- Upright that carries the vertical guide rail of a dispenser's pump head. 1,000 a year, indoors under a hood.
- Datum: the rail's centre line on the front face, at the foot; x right, y back, z up, in mm.
- Rail, 12 wide, from z 62.5 to 150.5: M3 screws at z 69, 94, 119, 144. Stop pins, 4 mm, at z 59.3 and 153.7.
- Base plate below: M5 screws at x/y −7.5/11 and 4.5/5, reaching 9 up; 3 mm dowels at −8.5/4 and 5.5/12, standing 7 up.
- A home sensor on the right side, M3 at y 13, z 139, must face the back of the rail's carriage, which reaches x 13.5.
- Cable clip behind: M3 at x −7, z 90.
- Moving neighbours pass at x −14.5, x 10.5 and y 18.5.
- The lift screw, 24.5 in front, can drive the head against a stop with 90 N.

Three moving neighbours leave a shaft of space 25 x 18.5 mm, so the column is a plain bar of 22 x 16 mm. That keeps 2 mm from the pump motor on the left, 1 mm from the saddle on the right and 2.5 mm from the table carriage behind. Its right face at x = 9.5 also lets the carriage overhang by 4 mm, which the sensor needs to see.

Strength is no issue. A stall gives 90 x 32.5 = 2,925 N mm about the bar's middle. At the lower stop pin's hole, 18 x 16² / 6 = 768 mm³ remains, so the stress is about 4 MPa.

The bar is milled from 6061, drilled and tapped, and anodised. It is 160 mm tall, which leaves 4.3 mm of metal above the upper pin's hole.

One dowel enters a 3.02 mm hole. The other enters a slot that points at the first, so it stops rotation without fighting small errors in pitch.

The model, in build123d:

```python
"""Lift column."""

from build123d import *

X, Y, Z = Vector(1, 0, 0), Vector(0, 1, 0), Vector(0, 0, 1)
CUT = Mode.SUBTRACT
DECK_Z = 83
LUG = (10, 22, 12)
LUG_PITCH = 10
LUGS = [Pos(158.3, 8.5, DECK_Z), Pos(-158.3, 8.5, DECK_Z) * Rot(Z=180), *(Pos(x, 147.8, DECK_Z) * Rot(Z=90) for x in (-55, 55))]  # rear pair
DECK_SCREWS = [(lug * Pos(0, LUG_PITCH, 0)).position for lug in LUGS]
PUMP = Pos(-90, -88, 168)
MOTOR_Y = 95
LIFT_NUT = (35.5, 83.5)
LIFT_CARRIAGE = (35.5, -6)
LIFT = (-37, 8)
X_TRAVEL, Y_TRAVEL = 151, 18
FRAME_Z = 41
RAIL_PITCH = 25
GUIDE_H = 13
CARRIAGE_L = 45.4
RAIL_GAP = 1.2
STAGE_X, X_RAIL_Y, Y_CARRIAGE_Y = 122, 52, 12.7
SADDLE = Pos(STAGE_X, 0, FRAME_Z + GUIDE_H)
SADDLE_X, SADDLE_H, SADDLE_WALL, CROSS_Z = 15, 20, (67, 74), 46
SADDLE_TOP = CROSS_Z + 22
LIFT_X, LIFT_Y, _ = (PUMP * Pos(*LIFT_NUT)).position
COLUMN = Pos(LIFT_X, PUMP.position.Y + MOTOR_Y + GUIDE_H, FRAME_Z)
COLUMN_X, COLUMN_T, COLUMN_H, COLUMN_SCREWS = (-12.5, 9.5), 16, 160, [(-7.5, 11), (4.5, 5)]
COLUMN_DOWELS, DOWEL_SLOT = [(-8.5, 4), (5.5, 12)], (4, 3.02, 8)  # the second dowel stands in a slot that points at the first
CARRIAGES = {"x": Pos(STAGE_X, X_RAIL_Y, FRAME_Z), "y": SADDLE * Pos(0, Y_CARRIAGE_Y, SADDLE_H) * Rot(Z=90),
             "lift": Plane((PUMP * Pos(LIFT_CARRIAGE[0], MOTOR_Y + GUIDE_H, LIFT_CARRIAGE[1])).position, x_dir=Z, z_dir=-Y).location}
TRAVELS = {"x": (-X_TRAVEL, 0), "y": (0, Y_TRAVEL), "lift": LIFT}
SENSORS = {"x": Plane((110, 22, FRAME_Z), x_dir=Y, z_dir=Z).location, "y": Plane((STAGE_X + SADDLE_X, 10, 71), x_dir=Z, z_dir=X).location,
           "lift": Plane((LIFT_X + COLUMN_X[1], 33, 180), x_dir=-Y, z_dir=X).location}
CLIPS = {"high": Plane((COLUMN * Pos(-7, COLUMN_T, 90)).position, x_dir=Z, z_dir=Y).location, "motor": SADDLE * Pos(0, sum(SADDLE_WALL) / 2, SADDLE_TOP),
         "deck": Pos(DECK_SCREWS[3] + Z * LUG[2]) * Rot(Z=180)}


def facing(point, normal):
    return Plane(Vector(point), z_dir=normal).location


def raise_z(face, z0, z1, draft=0, mode=Mode.ADD):
    """Extrudes a plan from z0 to z1; a positive draft narrows it on the way."""
    extrude(Pos(Z=z0) * (face if z1 > z0 else -face), abs(z1 - z0), taper=draft, mode=mode)


def block(x0, x1, y0, y1, z0, z1, mode=Mode.ADD):
    with Locations(((x0 + x1) / 2, (y0 + y1) / 2, (z0 + z1) / 2)):
        Box(abs(x1 - x0), abs(y1 - y0), abs(z1 - z0), mode=mode)


def drill(points, along, *steps):
    """Holes at the points, in steps of (diameter, depth)."""
    for d, depth in steps:
        with Locations(*[facing(p, along) for p in points]):
            Cylinder(d / 2, depth, align=(Align.CENTER, Align.CENTER, Align.MIN), mode=CUT)


def rail_ends(axis):
    return TRAVELS[axis][0] - CARRIAGE_L / 2 + RAIL_GAP, TRAVELS[axis][1] + CARRIAGE_L / 2 - RAIL_GAP


def rail_holes(axis):
    a, b = rail_ends(axis)
    pitch = RAIL_PITCH if axis == "lift" else 2 * RAIL_PITCH
    count = int((b - a - 10) // pitch) + 1
    return [(a + b) / 2 + pitch * (k - (count - 1) / 2) for k in range(count)]


def stop_pins(axis):
    a, b = rail_ends(axis)
    return [CARRIAGES[axis] * Pos(x, 0) for x in (a - RAIL_GAP - 2, b + RAIL_GAP + 2)]


def rail_seat(axis, frame, depth):
    """The holes for a rail, its two stop pins and its home sensor, in a piece that stands at frame."""
    local = frame.inverse()
    rail, sensor = Plane(local * CARRIAGES[axis]), Plane(local * SENSORS[axis])
    drill([rail.from_local_coords((x, 0, 0)) for x in rail_holes(axis)], -rail.z_dir, (3, depth))
    drill([(local * pin).position for pin in stop_pins(axis)], -rail.z_dir, (3.98, 20))
    drill([sensor.origin], -sensor.z_dir, (3, min(depth, 8)))


def dowel_slot():
    first, second = map(Vector, COLUMN_DOWELS)
    with BuildSketch(Plane(second, x_dir=second - first, z_dir=Z)) as slot:
        SlotOverall(*DOWEL_SLOT[:2])
    return slot.sketch.face()


with BuildPart() as column:
    block(*COLUMN_X, 0, COLUMN_T, 0, COLUMN_H)
    rail_seat("lift", COLUMN, 9)
    drill([(x, y, 0) for x, y in COLUMN_SCREWS], Z, (5, 15))
    drill([(*COLUMN_DOWELS[0], 0)], Z, (DOWEL_SLOT[1], 9))
    raise_z(dowel_slot(), 0, DOWEL_SLOT[2], mode=CUT)
    drill([CLIPS["high"].position - COLUMN.position], -Y, (3, 8.5))

result = column.part
```
